A telescope's tabletop tripod has a side screw that locks its pan movement, and it needs something for finger and thumb to turn. The screw is an M5 x 16 hexagon bolt, with a head 8 mm across flats and 3.5 mm high.

Measure along the bolt from the pan axis. The hub's boss, 12 mm across, ends at 20 mm. The bolt's tip stands at 9.1 mm when it touches, so the underside of its head is at 25.1 mm. It must still be able to move inward as the parts wear. Two tripod arms pass on either side and close in toward the hub: level with the bolt, they stand 13.8 mm from its axis at 23 mm, but only 8.6 mm at 20 mm. Stay within 13 mm of the bolt's axis, and clear of the arms as the screw moves inward.

Users apply about 0.2 N m, sometimes with cold or damp fingers, and ease it half a turn to steer. The grip must never slip on the bolt. Plan for 50,000 a year.

Torque has to pass from fingers to a hexagon head without slip, so the knob is moulded round the head in glass-filled nylon. That needs no fitting and leaves no joint to work loose.

The outside is a hexagon, 18.6 mm across flats, with its corners trimmed to a 20 mm round. Flats give damp fingers a hold: 0.2 N m asks for only 11 N on each side. The round keeps it well inside the 13 mm limit.

It is 10 mm high and starts 23 mm from the pan axis, 3 mm clear of the boss. The arms would stop its 10 mm radius sooner, at 20.8 mm, which leaves 2.2 mm of travel for wear. The head lies 2.1 mm deep in it, with 4.4 mm of plastic above.

A solid lump would sink as it cooled, so a ring-shaped groove 7.5 mm deep is cored from the underside. It leaves walls of about 1.5 mm at the flats.

The model, in FreeCAD:

```python
"""Pan knob. z = 0 is its inner face, 23 mm from the pan axis, and z points outward along the bolt."""

from math import cos, radians, sin, tan
import FreeCAD as App
import Part
from FreeCAD import Vector

DRAFT = 0.6
K = tan(radians(DRAFT))
POST_R = 6
SHOE_L = 3.2
HOOD_R = 11.8
STAR_D, STAR_H, STAR_AT = 20, 10, 23


def hex_bolt(d, length, flats, head):
    shank = Part.makeCylinder(d / 2, length, Vector(0, 0, -length))
    corner = flats / 2 / cos(radians(30))
    points = [Vector(corner * cos(radians(a)), corner * sin(radians(a)), 0) for a in range(0, 360, 60)]
    hexagon = Part.Face(Part.makePolygon(points + points[:1]))
    return hexagon.extrude(Vector(0, 0, head)).fuse(shank)


PAN_BOLT = (5, 16, 8, 3.5)
PAN_TIP = POST_R - K * HOOD_R + SHOE_L
PAN_SUNK = PAN_TIP + PAN_BOLT[1] - STAR_AT

r = STAR_D / 2
envelope = Part.makeCone(r, r - 0.2, STAR_H)
rim = [e for e in envelope.Edges if e.BoundBox.ZMin > STAR_H - 0.01]
knob = envelope.makeFillet(1, rim)

# each pair of opposite flats leans in by 1 degree
foot = r - 0.7
top = foot - STAR_H * tan(radians(1))
points = [
    Vector(-foot, -STAR_D, 0),
    Vector(-top, -STAR_D, STAR_H),
    Vector(top, -STAR_D, STAR_H),
    Vector(foot, -STAR_D, 0),
]
slab = Part.Face(Part.makePolygon(points + points[:1])).extrude(Vector(0, 2 * STAR_D, 0))
for angle in (0, 60, 120):
    knob = knob.common(slab.rotated(Vector(0, 0, 0), Vector(0, 0, 1), angle))

core = Part.makeCone(7.8, 7.7, STAR_H - 2.5).cut(Part.makeCone(6, 6.1, STAR_H - 2.5))
knob = knob.cut(core)  # cored
knob = knob.cut(hex_bolt(*PAN_BOLT).translated(Vector(0, 0, PAN_SUNK)))

result = knob.removeSplitter()
Part.show(result)
```
